- Job: joins a robot's forearm-roll joint to its wrist, and hides two cables of 5 and 4 mm.
- Datum: centre of the root joint's face, x along the roll axis toward the wrist.
- Root: the joint's spigot is 103.9 mm across and 19 mm long, with twelve M5 threads every 30° from 15°, 11 mm from the face, and a 3 mm dowel 47 mm from the axis toward +y. A band of 116 mm bore, 120 mm outside, covers the screws. Four M2 screws hold it, every 90° from 30° off +y toward -z, 15 mm from the face.
- Wrist: a socket with its face at x = 473, y = 135. Bore 74 mm, 14.5 mm deep; eight holes for M4 x 10 screws from 22.5° off +y, 8.5 mm from the face; dowel hole 32.5 mm from its axis toward +y. Joint 88 mm across.
- Keep free: the tool swings about the point x = 550, y = 0, with a radius of 143 mm plus the gripper.
- Load: 215 N m bending and 215 N m twist. IP65. 200 a year.

The wrist sits 135 mm to the side, and the tool needs the space on the roll axis. So the link cranks early. It starts as a 120 mm round, has moved across by about x = 240, and then runs straight to the wrist. That leaves room for a gripper to swing beside it.

Past the crank it is a rounded square of 76 mm, which grows to an 88 mm circle at the tip. This changing hollow section is sand cast in A356 on one core, with a nominal wall of 3.6 mm. Taken as a round tube at the slimmest place, bending gives 15 MPa and twist 8 MPa, together about 20 MPa. As-cast A356 yields near 80 MPa.

The root is a milled socket of 104 mm bore. The tip is a milled spigot with an 11 mm wall, so that the blind M4 threads keep 2 mm of metal under the drill point and stay watertight.

CAD program (CadQuery, mm):

```python
"""Forearm. The origin lies on the roll axis, 65 mm behind the root joint's face, so x is 65 mm more here than in the brief."""

import math
import cadquery as cq

SIZES = LARGE, MEDIUM, SMALL = 0, 1, 2
FOREARM = 615  # from the elbow's axis, at x = 0, to the axis about which the tool swings
FOREARM_CLOCK = 15  # the forearm's screws against its crank
PLAY = (0.1, 0.08, 0.06)  # off a spigot or a gear in its housing, as H7/f7
PIN_PLAY = 0.05  # round a pin in a piece that a pilot centres and the pin only clocks
LEAD_IN = 0.5
PITCH = {2: 0.4, 2.5: 0.45, 3: 0.5, 4: 0.7, 5: 0.8, 6: 1, 8: 1.25, 10: 1.5, 12: 1.75}
CLEAR = {2: 2.4, 2.5: 2.9, 3: 3.4, 4: 4.5, 5: 5.5, 6: 6.6, 8: 9, 10: 11}
SUNK_HEAD = 2.24  # ISO 10642: head over thread
DRILL_POINT = 118
OUTER_D = (149, 120, 88)
CENTRE = (90, 65, 58)  # a joint is a barrel with a branch at its side: from the barrel's front face to the branch's axis
BRANCH = (92, 75, 62)  # the barrel's axis to the branch's band
BAND_W = (20, 20, 15)
BAND_T = 2
BAND_M, BAND_EDGE = 2, 5  # thread; distance from the edge
SEAM_GAP = 0.5
SPIGOT_D = (134, 104, 74)
SPIGOT_L = (19, 19, 14.5)
SHOULDER_BORE = (114, 84, 56)
SHOULDER_T = 8
SEAL_CORNER = 2  # the chamfer on a spigot's end, in which an O-ring is squeezed by a fifth
RADIAL_M, RADIAL_L = (6, 5, 4), (12, 12, 10)
RADIAL_N, RADIAL_START = (12, 12, 8), (0, 0, 22.5)
RADIAL_Z = (-12, -11, -8.5)
RADIAL_SINK = 0.5  # the heads lie so far under the band
DOWEL_D, DOWEL_L = (4, 3, 3), 8
DOWEL_PCD, DOWEL_TURN = (123, 94, 65), (15, 15, 0)
FOREARM_WALL = 3.6
ARM_END_WALL = (14, 12.5, 11)
FOREARM_ROWS = (
    (85, -60, 85, 60, 60, 0), (125, -60, 115, 60, 60, 0), (165, -60, 142, 60, 60, 0), (190, -56, 156, 61, 56, 0.02),
    (212, -43, 166, 64, 49, 0.05), (227, -23, 174, 70, 44, 0.08), (242, 14, 184, 81, 41, 0.11), (258, 54, 199, 110, 39.5, 0.11),
    (271, 84, 220, 146, 38.5, 0.11), (282, 95, 254, 169, 38, 0.11), (304, 97, 298, 173, 38, 0.11), (345, 96, 345, 174, 39, 0.1),
    (440, 93.5, 440, 176.5, 41.5, 0.05), (500, 92, 500, 178, 43, 0.01), (538, 91, 538, 179, 44, 0))


def each(rule):
    return tuple(rule(s) for s in SIZES)


NECK_D = each(lambda s: OUTER_D[s] - 2 * BAND_T)
MOUTH = each(lambda s: BRANCH[s] + BAND_W[s])  # the barrel's axis to the front face of what plugs in
OFFSET = each(lambda s: MOUTH[s] + CENTRE[s])  # between the barrels' middles of two joints plugged together
Z = cq.Vector(0, 0, 1)

FOREARM_ROOT = cq.Plane(origin=(CENTRE[MEDIUM], 0, 0), xDir=(0, 1, 0), normal=(-1, 0, 0))
FOREARM_TIP = cq.Plane(origin=(FOREARM - MOUTH[SMALL], OFFSET[SMALL], 0), xDir=(0, 1, 0), normal=(-1, 0, 0))


def turned(corners):
    """A round piece about z, from the corners (diameter, z) of its half section."""
    points = [(d / 2, z) for d, z in corners]
    return cq.Workplane("XZ").polyline(points).close().revolve(360, (0, 0, 0), (0, 1, 0)).val()


def spaced(count, start=0):
    return [start + k * 360 / count for k in range(count)]


def turn_about(plane, turn):
    return plane.location * cq.Location(cq.Vector(0, 0, 0), Z, turn)


def on_face(plane, pcd, turns, z, looks=1):
    """Places on a bolt circle; their z points out of the face, which looks along +z or -z."""
    place = cq.Location(cq.Plane(origin=(pcd / 2, 0, z), xDir=(1, 0, 0), normal=(0, 0, looks)))
    return [turn_about(plane, turn) * place for turn in turns]


def on_rim(plane, d, turns, z):
    place = cq.Location(cq.Plane(origin=(d / 2, 0, z), xDir=(0, 0, 1), normal=(1, 0, 0)))
    return [turn_about(plane, turn) * place for turn in turns]


def through_cutter(d, depth, sink=0):
    """sink: a countersink's diameter."""
    mouth = [(sink + 2, 1), (d, (d - sink) / 2)] if sink else [(d, 1)]
    return turned([(0, 1), *mouth, (d, -depth), (0, -depth)])


def blind_cutter(d, depth, drill_d, drill_depth):
    point = drill_depth + drill_d / 2 / math.tan(math.radians(DRILL_POINT / 2))
    return turned([(0, 1), (d, 1), (d, -depth), (drill_d, -depth), (drill_d, -drill_depth), (0, -point)])


def tapped(m, depth):
    return blind_cutter(m, depth, round(m - PITCH[m], 2), depth + 2 * PITCH[m])


def reamed(d, depth):
    return blind_cutter(d, depth, round(d - 0.2, 1), depth + 1)


def drill(body, cutter, places):
    return body.cut(cq.Compound.makeCompound([cutter.moved(place) for place in places]))


def even(rows, count):
    """Rows at even steps, on curves that pass through the given ones and never overshoot them."""
    steps = [max(abs(v - u) for u, v in zip(a, b)) for a, b in zip(rows, rows[1:])]
    rates = [[(v - u) / h for u, v in zip(a, b)] for a, b, h in zip(rows, rows[1:], steps)]
    slopes = [rates[0], *([2 * p * q / (p + q) if p * q > 0 else 0 for p, q in zip(a, b)] for a, b in zip(rates, rates[1:])), rates[-1]]
    out = []
    for i in range(count):
        run, k = i * sum(steps) / (count - 1), 0
        while k < len(steps) - 1 and run > steps[k]:
            run, k = run - steps[k], k + 1
        t, h = run / steps[k], steps[k]
        weights = ((1 + 2 * t) * (1 - t) ** 2, t * t * (3 - 2 * t), t * (1 - t) ** 2 * h, t * t * (t - 1) * h)
        out.append([sum(w * v for w, v in zip(weights, four)) for four in zip(rows[k], rows[k + 1], slopes[k], slopes[k + 1])])
    return out


def neck(s):
    """The socket's outside, which the band covers."""
    return (
        cq.Workplane(FOREARM_ROOT)
        .workplane(offset=-BAND_W[s])
        .circle(NECK_D[s] / 2)
        .extrude(BAND_W[s] - SEAM_GAP)
        .faces("<X")
        .edges()
        .chamfer(0.3)
    )


def socket_bore(s):
    mouth = [(0, 1), (SPIGOT_D[s] + 2 * LEAD_IN, 1), (SPIGOT_D[s] + 2 * LEAD_IN, -SEAM_GAP), (SPIGOT_D[s], -SEAM_GAP - LEAD_IN)]
    return turned([*mouth, (SPIGOT_D[s], -SPIGOT_L[s]), (0, -SPIGOT_L[s])]).moved(FOREARM_ROOT.location)


def spigot(s):
    return (
        cq.Workplane(FOREARM_TIP)
        .circle((SPIGOT_D[s] - PLAY[s]) / 2)
        .extrude(-SPIGOT_L[s])
        .faces(">X")
        .edges()
        .chamfer(SEAL_CORNER)
    )


def spigot_bore(s):
    return SPIGOT_D[s] - 2 * ARM_END_WALL[s]


def outline(middle, across, up, square=0, count=24):
    """A link's section by its two half axes: an oval, which square fills out toward its corners."""
    turns = [2 * math.pi * k / count for k in range(count)]
    points = [middle + (across * math.cos(t) + up * math.sin(t)) * (1 + square * math.sin(2 * t) ** 2) for t in turns]
    return cq.Wire.assembleEdges([cq.Edge.makeSpline(points, periodic=True, parameters=list(range(count + 1)))])


def forearm_section(front, back, high, square):
    return outline((front + back) * 0.5, (back - front) * 0.5, Z * high, square)


def forearm_rows(wall=0):
    """Front point, back point, half height and squareness of each section, so far inside the skin."""
    rows = [(cq.Vector(r[0], r[1], 0), cq.Vector(r[2], r[3], 0), r[4], r[5]) for r in even(FOREARM_ROWS, 36)]
    out = []
    for k, (front, back, high, square) in enumerate(rows):
        before, after = rows[max(k - 1, 0)], rows[min(k + 1, len(rows) - 1)]
        inward = [Z.cross(after[i] - before[i]).normalized() for i in (0, 1)]
        slope = (after[2] - before[2]) / ((after[0] + after[1] - before[0] - before[1]).Length / 2)
        out.append((front + inward[0] * wall, back - inward[1] * wall, high - wall * math.hypot(1, slope), square))
    return out


def forearm_skin():
    return cq.Solid.makeLoft([forearm_section(*row) for row in forearm_rows()])


def forearm_room():
    """The room narrows to the socket's shoulder at the root, and to the spigot's bore at the tip."""
    root, tip = FOREARM_ROWS[0][0], FOREARM_ROWS[-1][0]
    rows = forearm_rows(FOREARM_WALL)
    sections = [forearm_section(*row) for row in rows[2:-2]]
    ends = [(root + SHOULDER_T - 1, 0, SHOULDER_BORE[MEDIUM] / 2), (tip - 3, OFFSET[SMALL], spigot_bore(SMALL) / 2)]
    first, last = (forearm_section(cq.Vector(x, y - r, 0), cq.Vector(x, y + r, 0), r, 0) for x, y, r in ends)
    return (
        cq.Workplane(obj=cq.Solid.makeLoft(sections[1:]))
        .union(cq.Solid.makeLoft([first, *sections[:2]], True))
        .union(cq.Solid.makeLoft([sections[-1], last]))
        .union(cq.Solid.extrudeLinear(first, [], cq.Vector(-(SHOULDER_T + BAND_W[MEDIUM] - 2), 0, 0)))
        .union(cq.Solid.extrudeLinear(last, [], cq.Vector(SPIGOT_L[SMALL] + 4.5, 0, 0)))
    )


def drill_socket(body, s):
    m, through = RADIAL_M[s], (NECK_D[s] - SPIGOT_D[s]) / 2 + 0.5
    # radial screws
    screw = through_cutter(CLEAR[m], through, sink=SUNK_HEAD * m + 2 * RADIAL_SINK)
    turns = spaced(RADIAL_N[s], RADIAL_START[s] - FOREARM_CLOCK)
    body = drill(body, screw, on_rim(FOREARM_ROOT, NECK_D[s], turns, RADIAL_Z[s]))
    # band screws
    turns = spaced(4, 45 - FOREARM_CLOCK)
    body = drill(body, through_cutter(BAND_M, through), on_rim(FOREARM_ROOT, NECK_D[s], turns, BAND_EDGE - BAND_W[s]))
    # clocking dowel
    dowel = reamed(DOWEL_D[s] + PIN_PLAY, DOWEL_L / 2 + 0.5)
    return drill(body, dowel, on_face(FOREARM_ROOT, DOWEL_PCD[s], [DOWEL_TURN[s] - FOREARM_CLOCK], -SPIGOT_L[s]))


def drill_spigot(body, s):
    reach = RADIAL_L[s] + RADIAL_SINK - (NECK_D[s] - SPIGOT_D[s]) / 2 + 1.5 * PITCH[RADIAL_M[s]]
    # radial screws
    turns = spaced(RADIAL_N[s], RADIAL_START[s])
    body = drill(body, tapped(RADIAL_M[s], reach), on_rim(FOREARM_TIP, SPIGOT_D[s], turns, RADIAL_Z[s]))
    # clocking dowel
    dowel = reamed(DOWEL_D[s], DOWEL_L / 2)
    return drill(body, dowel, on_face(FOREARM_TIP, DOWEL_PCD[s], [DOWEL_TURN[s]], -SPIGOT_L[s], -1))


def make_forearm():
    forearm = (
        cq.Workplane(obj=forearm_skin())
        .union(neck(MEDIUM))
        .union(spigot(SMALL))
        .cut(forearm_room())
        .cut(socket_bore(MEDIUM))
    )
    return drill_spigot(drill_socket(forearm, MEDIUM), SMALL)


result = make_forearm()
```
